- Protects a coil's wire from the sharp slit edges of a strip-wound steel core. One goes on each end face, so 40,000 are needed a year.
- The core's end face is a flat rounded-rectangular ring: 120.8 × 114 mm outside with 25 mm corners, 110.8 × 104 mm inside with 20 mm corners.
- Over the cap go 0.3 mm of tape and then 600 turns of 0.67 mm enamelled wire, pulled tight. The wire shouldn't bend round less than about 1 mm.
- The finished coil leaves at most 1.5 mm of height for the cap.
- It stays inside a closed case in ambient up to 50 °C, next to a winding that gives off about 4 W.

Wire under tension presses on this ring for life, and the winding keeps it warm. I choose flame-retardant, glass-filled PBT, which stays stiff, and mould it.

The outline copies the core's end face exactly, 5 mm wide all round. An overhang would take room from the winding, and a shortfall would bare a slit edge.

Height follows from the wire. A 1 mm radius on both upper edges meets the bending limit, and 0.1 mm of straight edge below it keeps the rim from running out to a feather. That makes 1.1 mm, inside the 1.5 mm allowed. Between the two radii a 3 mm flat remains for the tape.

The underside is plain and flat, so the mould parts there and the cap can be stuck straight onto the steel.

The model, in OpenSCAD:

```openscad
// Core cap.

$fn = 128;

EYE_W = 110.8;
EYE_H = 104;
EYE_R = 20;
CORE_T = 5;
CAP_T = 1.1;
CAP_R = 1;

FILLET_STEPS = 8;
CORNER_STEPS = $fn / 4;

// Section of the strip: distance from the corner's centre, height
section = concat(
    [[EYE_R, 0], [EYE_R + CORE_T, 0]],
    [for (i = [0 : FILLET_STEPS])
        let (a = 90 * i / FILLET_STEPS)
        [EYE_R + CORE_T - CAP_R + CAP_R * cos(a), CAP_T - CAP_R + CAP_R * sin(a)]],
    [for (i = [0 : FILLET_STEPS])
        let (a = 90 + 90 * i / FILLET_STEPS)
        [EYE_R + CAP_R + CAP_R * cos(a), CAP_T - CAP_R + CAP_R * sin(a)]]
);

// Centres of the rounded corners, counterclockwise
corners = [for (s = [[1, 1], [-1, 1], [-1, -1], [1, -1]])
    [s[0] * (EYE_W / 2 - EYE_R), s[1] * (EYE_H / 2 - EYE_R)]];

// Sweeps the section around the eye as a closed ring
module ring() {
    n = len(section);
    count = 4 * (CORNER_STEPS + 1);

    points = [
        for (q = [0 : 3], i = [0 : CORNER_STEPS])
            let (a = 90 * (q + i / CORNER_STEPS))
            for (p = section)
                [corners[q][0] + p[0] * cos(a), corners[q][1] + p[0] * sin(a), p[1]]
    ];

    faces = [
        for (j = [0 : count - 1], k = [0 : n - 1])
            let (here = j * n, next = ((j + 1) % count) * n, up = (k + 1) % n)
            [here + k, here + up, next + up, next + k]
    ];

    polyhedron(points, faces, convexity = 4);
}

// Covers the strip's slit edges and gives tape and wire a round corner
module cap() {
    ring();
}

cap();
```
